Fixed ring gear for the output stage of a robot joint. It also holds the first stage's ring gear. Stations run forward from the front face of the housing's web.

- Web: aluminium, bore 65 H7 from −5 to 0 mm. On radius 35.5 mm are fourteen equal places: 3 mm dowels at 0° and 180°, M3 threads at the other twelve.
- Four planets: 25 teeth, module 0.8, 20°, on radius 19.2 mm, from −5.4 to 4.6 mm. The ratio needs 73 teeth here.
- First ring: pilot 60.98 mm, ending at −5.7 mm; six dogs 5.96 mm wide and 1.2 mm long, from −8.7 mm.
- Room in front: 77 mm bore; a turning plate at 5.0 mm.
- Room behind: the motor's rotor, 65.2 mm across, turns up to −9.0 mm.
- Peak torque: 91 N m from the planets and 23 N m from the first ring, both ways.
- 1,500 a year.

The ring must stay round with only 2.1 mm of steel behind its teeth, and quenching would warp it. It is therefore made of 42CrMo4 that is already toughened. Pilots and bore are turned in one chucking, and the teeth are broached last. The rear bore, 61 mm, is wider than the 60.4 mm root circle, so the broach runs straight through. The price is teeth without a hard surface.

Fourteen lugs, 3 mm thick, sit on the web. Twelve take M3 screws, which hold about 180 N m by friction against the 114 N m needed. The other two have slots over the dowels. If friction failed, each dowel would carry 114 / (2 × 0.0355) = 1,610 N. The slots are radial, 3.5 × 3.2 mm, so that the pilot alone centres the ring. Their length frees it only along their line; across it, slots 3.04 mm wide would leave 0.016 mm a side, and the pilot's fit takes up to 0.03 mm. At 3.2 mm they leave 0.096 mm. The price is that, if friction failed, the ring could turn up to 0.2 mm at the dowels before they caught it. They would still catch it before the screws did, whose holes are 3.4 mm.

Six notches in the rear end, 1.4 mm deep, take the first ring's dogs. The ring ends at 4.6 mm, 0.4 mm from the turning plate.

The model, in build123d:

```python
"""Second ring gear. It slides into the housing's web and is screwed down by its lugs.

The pilot is drawn at 64.96 mm; turn it to 65 g6, 64.971 to 64.990 mm, for the web's H7.
Its two slots go over the dowels. The screw holes would drop over them too, so mark the slotted lugs.
z = 0 is the ring's rear end, at -8.7 mm in the brief, and +z runs forward. In the sizes that end in _AT, the web's front face is at 40.
"""

import math
from build123d import *

EDGE, LEAD_IN = 0.3, 0.5
SLIP = 0.04
CLEARANCE_HOLE = {2: 2.4, 2.5: 2.9, 3: 3.4, 4: 4.5}
PIN_D = 3
WEB_AT = 35
LUG_AT = 40
PRESSURE_ANGLE = 20
RING_ADDENDUM = 0.8
RING_FILLET = 0.2
M2 = 0.8
RING2_Z = 73
BACKLASH2 = 0.015
RING1_PILOT = 61
DOG_N = 6
DOG_W = 6
DOG_NOTCH = 1.4
RING2_AT, RING2_TEETH_AT, RING2_END_AT, RING2_D, RING2_RELIEF = 31.3, 34.3, 44.6, 65, 0.4
LUG_N, LUG_W, LUG_T, LUG_D, LUG_CORNER, LUG_BLEND, LUG_HOLE_R = 14, 6.4, 3, 76.6, 2.6, 1.6, 35.5
RING_PIN_SLOT = (3.5, PIN_D + 0.2)  # radial: length, width; both leave more play than the pilot, which alone centres the ring


def polar(r, angle):
    return r * math.cos(math.radians(angle)), r * math.sin(math.radians(angle))


def spaced(count, start=0):
    return [start + 360 * k / count for k in range(count)]


def chamfered(points):
    """The corners of a closed half section; (r, z, c) has a chamfer of c."""
    corners = []
    for k, (r, z, *chamfer_size) in enumerate(points):
        if not chamfer_size:
            corners.append((r, z))
            continue
        for other in (points[k - 1], points[(k + 1) % len(points)]):
            share = chamfer_size[0] / math.dist((r, z), other[:2])
            corners.append((r + (other[0] - r) * share, z + (other[1] - z) * share))
    return corners


def half_section(points, origin=0):
    with BuildSketch(Plane.XZ) as sketch:
        with BuildLine():
            Polyline([(r, z - origin) for r, z in chamfered(points)], close=True)
        make_face()
    return sketch.sketch


def flanks(module, teeth, shift, thinning, low, high, low_fillet=0, high_fillet=0):
    """Both involute flanks of every tooth gap between two radii, as points in order round the ring; the first gap lies on the x axis."""
    alpha, pitch_r = math.radians(PRESSURE_ANGLE), module * teeth / 2
    base_r = pitch_r * math.cos(alpha)
    at_base = (module * (math.pi / 2 + 2 * shift * math.tan(alpha)) - thinning) / (2 * pitch_r) + math.tan(alpha) - alpha

    def blend(rise, radius):
        rise = min(max(rise, 0), radius)
        return radius - math.sqrt(rise * (2 * radius - rise))

    def half_angle(r):
        roll = math.acos(min(base_r / r, 1))
        return math.degrees(at_base - math.tan(roll) + roll + (blend(r - low, low_fillet) - blend(high - r, high_fillet)) / r)

    shares = (0, 0.03, 0.09, 0.18, 0.3, 0.45, 0.6, 0.8, 1) if low_fillet or high_fillet else (0, 0.2, 0.4, 0.6, 0.8, 1)
    radii = sorted(high - (high - low) * share if high_fillet else low + (high - low) * share for share in shares)
    return [[polar(r, middle + side * half_angle(r)) for r in radii[::-side]] for middle in spaced(teeth) for side in (-1, 1)]


def ring_bore(module, teeth, shift=0):
    return module * (teeth + 2 * shift - 2 * RING_ADDENDUM)


def ring_flanks(module, teeth, shift, backlash):
    tip, root = ring_bore(module, teeth, shift) / 2, module * (teeth / 2 + shift + 1.25)
    return flanks(module, teeth, shift, -backlash, tip - 0.1 * module, root, high_fillet=RING_FILLET * module)


def toothed(flank_points):
    with BuildSketch() as sketch:
        with BuildLine():
            add([Edge.make_spline([Vector(p) for p in flank]) for flank in flank_points])
            add([Edge.make_line(a[-1], b[0]) for a, b in zip(flank_points, flank_points[1:] + flank_points[:1])])
        make_face()
    return sketch.sketch


def radial_bars(angles, inner, outer, width, corner):
    with BuildSketch() as sketch:
        with Locations([Rot(0, 0, angle) * Pos((inner + outer) / 2, 0) for angle in angles]):
            if corner == width / 2:
                SlotOverall(outer - inner, width)
            else:
                RectangleRounded(outer - inner, width, corner)
    return sketch.sketch


def disc_with(bars, d, blend):
    """A disc with arms, blended where they leave it."""
    with BuildSketch() as sketch:
        Circle(d / 2)
        add(bars)
        fillet([v for v in sketch.vertices() if abs(math.hypot(v.X, v.Y) - d / 2) < 1e-3 and abs(v.Y) > 1e-3], blend)
    return sketch.sketch


RING_PIN_XY = [polar(LUG_HOLE_R, angle) for angle in spaced(2)]
RING_SCREW_XY = [polar(LUG_HOLE_R, angle) for angle in spaced(LUG_N) if angle % 180]
RING2 = (M2, RING2_Z, 0, BACKLASH2)
DOG_D = RING2_D - RING2_RELIEF
RING2_SECTION = [
    (RING1_PILOT / 2, RING2_AT, EDGE), (DOG_D / 2, RING2_AT, EDGE), (DOG_D / 2, WEB_AT - LEAD_IN), ((RING2_D - SLIP) / 2, WEB_AT), ((RING2_D - SLIP) / 2, LUG_AT),
    (LUG_D / 2 + EDGE, LUG_AT), (LUG_D / 2 + EDGE, LUG_AT + LUG_T), (DOG_D / 2, LUG_AT + LUG_T), (DOG_D / 2, RING2_END_AT, EDGE),
    (ring_bore(*RING2[:3]) / 2, RING2_END_AT, EDGE), (ring_bore(*RING2[:3]) / 2, RING2_TEETH_AT), (RING1_PILOT / 2, RING2_TEETH_AT)]


def lug_outline():
    return disc_with(radial_bars(spaced(LUG_N), RING2_D / 2 - LUG_W, LUG_D / 2, LUG_W, LUG_CORNER), RING2_D + RING2_RELIEF, LUG_BLEND)


def dowel_slots(count=len(RING_PIN_XY)):
    with BuildSketch() as sketch:
        with PolarLocations(LUG_HOLE_R, count):
            SlotOverall(*RING_PIN_SLOT)
    return sketch.sketch


with BuildPart() as ring:
    revolve(half_section(RING2_SECTION, RING2_AT), Axis.Z)
    extrude(lug_outline(), RING2_END_AT - RING2_AT, mode=Mode.INTERSECT)
    with Locations(RING_SCREW_XY):
        Hole(CLEARANCE_HOLE[3] / 2)
    extrude(dowel_slots(), RING2_END_AT - RING2_AT, mode=Mode.SUBTRACT)
    with BuildSketch():
        with PolarLocations(DOG_D / 2, DOG_N):
            Rectangle(DOG_W, DOG_W)
    extrude(amount=DOG_NOTCH, mode=Mode.SUBTRACT)
    extrude(toothed(ring_flanks(*RING2)), RING2_END_AT - RING2_AT, mode=Mode.SUBTRACT)

result = ring.part
```
